This panel closes the back of a microplate sealer's cabinet and carries its electrical parts. Seen from behind, in mm right of the middle and above the bench, it takes an inlet (27x51.5 body) at -75, 47.5, M3 screws 40 apart at 45.5; a 92 mm fan at 41.5, 62.5, M3.5 screws 82.5 apart; a 28 mm buzzer at 35, 139.5; 9- and 25-way sockets at -40, 149.5 and 124.5, M3 posts 25 and 47.04 apart; a rating plate at 0, 192.5, M3, 95x44.4; a height-adjustable shelf, M3, at -106 and 66.5, 171 and 209; a 0.34 kg supply's bracket, M3.5, at -33.5, 18.5 and 73; and tie bars, M5, at -86.5, 105 and 124, and 101, 156.5 and 175.5. Inside, the cabinet is 222 wide and runs from 6 to 222.5 high, top corners bevelled 2.1; it is wiped with ethanol, and 80 are needed yearly.

Many bought parts need openings in set places, which a laser cuts in flat plate without tooling. The panel is 3 mm 6061 aluminium, anodised against wiping.

The thickness comes from the screws. It gives an M3 thread six turns, so the socket posts, rating plate and inlet screw straight into the panel. An M5 countersunk head is (10.4 - 5) / 2 = 2.7 mm deep and also fits. In 2 mm plate it would reach 0.7 mm into the tie bar behind.

The shelf's screws pass through upright slots of 15 x 4 mm, in which its height is set. The inlet's opening is 27.5 x 52 mm, 0.25 mm clear all round.

The top corners have a radius of 4 mm. That takes 0.586 x 4 = 2.3 mm off the corner, enough to pass the cover's 2.1 mm bevel. A 3 mm radius takes off only 1.8 mm and would foul it.

The model, in build123d:

```python
"""Rear panel."""

from build123d import *

UP = (0, 0, 1)
FRONT = (0, 1, 0)
REAR = (0, -1, 0)
RIGHT = (1, 0, 0)
LEFT = (-1, 0, 0)
BELOW = (Align.CENTER, Align.CENTER, Align.MAX)
CUT = Mode.SUBTRACT


def grid(us, vs):
    return [(u, v) for u in us for v in vs]


def pair(half, middle=0):
    return middle - half, middle + half


CLEAR = {2.5: 2.9, 3: 3.4, 3.5: 3.9, 4: 4.5, 5: 5.5, 6: 6.6}
SINK = {3: 6.3, 3.5: 8.2, 4: 9.4, 5: 10.4, 6: 12.6}  # ISO 15065
CAB_W = 225
CAB_H = 224
CORNER = 3
COVER_T = 1.5
BASE_T = 6
PANEL_T = 3
CAB_X = CAB_W / 2 - COVER_T
CAB_TOP = CAB_H - COVER_T
TIE_BARS = [(-86.5, 114.5), (101, 166)]
TIE_PITCH = 19
TIE_HOLES = [(x, z) for x, middle in TIE_BARS for z in pair(TIE_PITCH / 2, middle)]
SHELF_HOLES = grid((-106, 66.5), (171, 209))
RATING_HOLES = grid(pair(47.5), pair(22.2))
RATING_Z = 192.5
RATING_SEATS = [(x, z + RATING_Z) for x, z in RATING_HOLES]
INLET = (-75, 47.5)
INLET_HOLES = grid(pair(20), [-2])
FAN, FAN_S, FAN_HOLES = (41.5, 62.5), 92, grid(pair(41.25), pair(41.25))
BUZZER, BUZZER_D = (35, 139.5), 28
SERIAL, REMOTE = (-40, 149.5, 9, 25), (-40, 124.5, 25, 47.04)  # x, z, ways and post pitch of the D-sub sockets, IEC 60807-3
JACK_HOLES = [(u, z) for x, z, _, span in (SERIAL, REMOTE) for u in pair(span / 2, x)]
SUPPLY_HOLES = grid([-33.5], (18.5, 73))


def at(point, way=UP, x=None):
    """A place whose z points along way."""
    return Plane(point, x_dir=x or (FRONT if way in (LEFT, RIGHT) else RIGHT), z_dir=way).location


def on_y(y, points, about=(0, 0)):
    return [(x + about[0], y, z + about[1]) for x, z in points]


def block(xs, ys, zs, mode=Mode.ADD):
    with Locations((min(xs), min(ys), min(zs))):
        Box(abs(xs[1] - xs[0]), abs(ys[1] - ys[0]), abs(zs[1] - zs[0]), align=Align.MIN, mode=mode)


def drill(points, way, d, depth, sink=0):
    """Holes into a face that looks along way."""
    with Locations(*[at(p, way) for p in points]):
        Cylinder(d / 2, depth, align=BELOW, mode=CUT)
        if sink:
            Cone(d / 2, sink / 2, (sink - d) / 2, align=BELOW, mode=CUT)


def countersink(points, way, m, depth):
    """In thin sheet the hole is wider, so that a land is left."""
    drill(points, way, max(CLEAR[m], round(SINK[m] - 1.4 * depth, 1)), depth, SINK[m])


def upright_plate(t):
    """Plate of thickness t that fills the cabinet's section, its top corners rounded."""
    with BuildPart() as plate:
        block(pair(CAB_X), (0, t), (BASE_T, CAB_TOP))
        fillet(plate.edges().filter_by(Axis.Y).group_by(Axis.Z)[-1], CORNER + 1)
    return plate.part


with BuildPart() as panel:
    add(upright_plate(PANEL_T))
    with BuildSketch(Plane.XZ):
        with Locations(*SHELF_HOLES):
            SlotOverall(15, 4, rotation=90)
        with Locations(INLET):
            RectangleRounded(27.5, 52, 1)
        with Locations(FAN):
            Circle(FAN_S / 2 - 2)
        for x, z, _, span in (SERIAL, REMOTE):
            with Locations((x, z)):
                RectangleRounded(span - 4.5, 11.4, 3)
    extrude(amount=-PANEL_T, mode=CUT)
    drill(on_y(0, [BUZZER]), REAR, BUZZER_D + 0.5, PANEL_T)
    drill(on_y(0, FAN_HOLES, FAN), REAR, CLEAR[3.5], PANEL_T)
    drill(on_y(0, JACK_HOLES + RATING_SEATS) + on_y(0, INLET_HOLES, INLET), REAR, 3, PANEL_T)
    countersink(on_y(0, TIE_HOLES), REAR, 5, PANEL_T)
    countersink(on_y(0, SUPPLY_HOLES), REAR, 3.5, PANEL_T)

result = panel.part
```
